- Turns the push of a crank's rod into the beat of a dragon's wing.
- Shaft: 20 mm with two flats 14 mm apart, parallel to the line from shaft to rod. This seat is 9.5 mm long; an M12 thread with washer and nut follows.
- Rod: its ball joint is held by an M10 bolt that must screw into this part.
- The crank's throw is 21 mm, and the wing should swing through about 30°.
- A balance spring hooks on a post with an 8 mm spigot, 50 mm from the shaft on the same line. The post is welded in.
- Worst torque: 205 N m, when a visitor hangs on the wing's tip.
- 40 a year, for outdoor use.

The swing fixes the length. A 21 mm throw on an 80 mm arm gives 2 × asin(21/80) = 30°.

I cut the lever by laser from 10 mm S355. That is 0.5 mm more than the shaft's seat, so the nut clamps the lever and not the shoulder. It also gives the M10 bolt 10 mm of thread. The outline tapers from a 20 mm radius round the shaft to 13 mm round the bolt. Across the shaft's hole, 205 N m makes about 80 MPa, so bending is no concern.

The flats are. They alone key the lever, and the worst load presses their loaded halves to 205,000 / (2 × 7.1 × 9.5 × 3.6) = 420 MPa, so the corners yield a little. The hole is therefore broached to 0.05 mm over the shaft, so that both flats bear, and these corners are what I would inspect after the first load test.

The spring post's hole is drilled to 8.2 mm.

CAD program (build123d, mm):

```python
"""Wing lever."""

import math
from itertools import pairwise
from build123d import *

HEAVY = 10
FLAT_PLAY = 0.05
DRIVE_END = (20, 14, 12, 20)  # a shaft's end: diameter, across its flats, thread, the thread's length
LEVERS = {"Long lever": 100, "Short lever": 80, "Wing lever": 80}
POST_SPIGOT = 8
WING_SPRING_ARM = 50


def polar(r, angle):
    return r * math.cos(math.radians(angle)), r * math.sin(math.radians(angle))


def belt(circles):
    """A face whose outline runs anticlockwise round circles (x, y, r): r < 0 is a hollow corner, r = 0 a sharp one."""
    turns = [math.degrees(math.atan2(b[1] - a[1], b[0] - a[0]) - math.acos((a[2] - b[2]) / math.dist(a[:2], b[:2]))) for a, b in pairwise([*circles, circles[0]])]
    edges = []
    for k, (x, y, r) in enumerate(circles):
        on = lambda angle, c=(x, y, r): Vector(c[:2]) + Vector(polar(c[2], angle))
        sweep_ = (turns[k] - turns[k - 1]) % 360 - 360 * (r < 0)
        if r:
            edges.append(Edge.make_three_point_arc(on(turns[k - 1]), on(turns[k - 1] + sweep_ / 2), on(turns[k])))
        edges.append(Edge.make_line(on(turns[k]), on(turns[k], circles[(k + 1) % len(circles)])))
    return Face(Wire(edges))


def holes(d, spots):
    """Round holes, as a list of faces to be cut out."""
    return [Pos(*spot) * Face(Wire.make_circle(d / 2)) for spot in spots]


def flatted(d, across, both=True):
    """The face of a shaft with one or two flats, which lie toward Y."""
    low = -across / 2 if both else -d
    high = across / 2 if both else across - d / 2
    return (Face(Wire.make_circle(d / 2)) & Face(Wire.make_polygon([(-d, low), (d, low), (d, high), (-d, high)]))).faces()[0]


def plate(thickness, outline, *openings):
    """A flat piece on z = 0."""
    with BuildPart() as piece:
        with BuildSketch():
            add(outline)
            for opening in openings:
                add(opening, mode=Mode.SUBTRACT)
        extrude(amount=thickness)
    return piece.part


lever = "Wing lever"

length, (seat, across, _, _) = LEVERS[lever], DRIVE_END

result = plate(HEAVY, belt([(0, 0, 20), (length, 0, 13)]), flatted(seat + FLAT_PLAY, across + FLAT_PLAY), holes(10, [(length, 0)]),
             *holes(POST_SPIGOT + 0.2, [(WING_SPRING_ARM, 0)] * (lever == "Wing lever")))
```
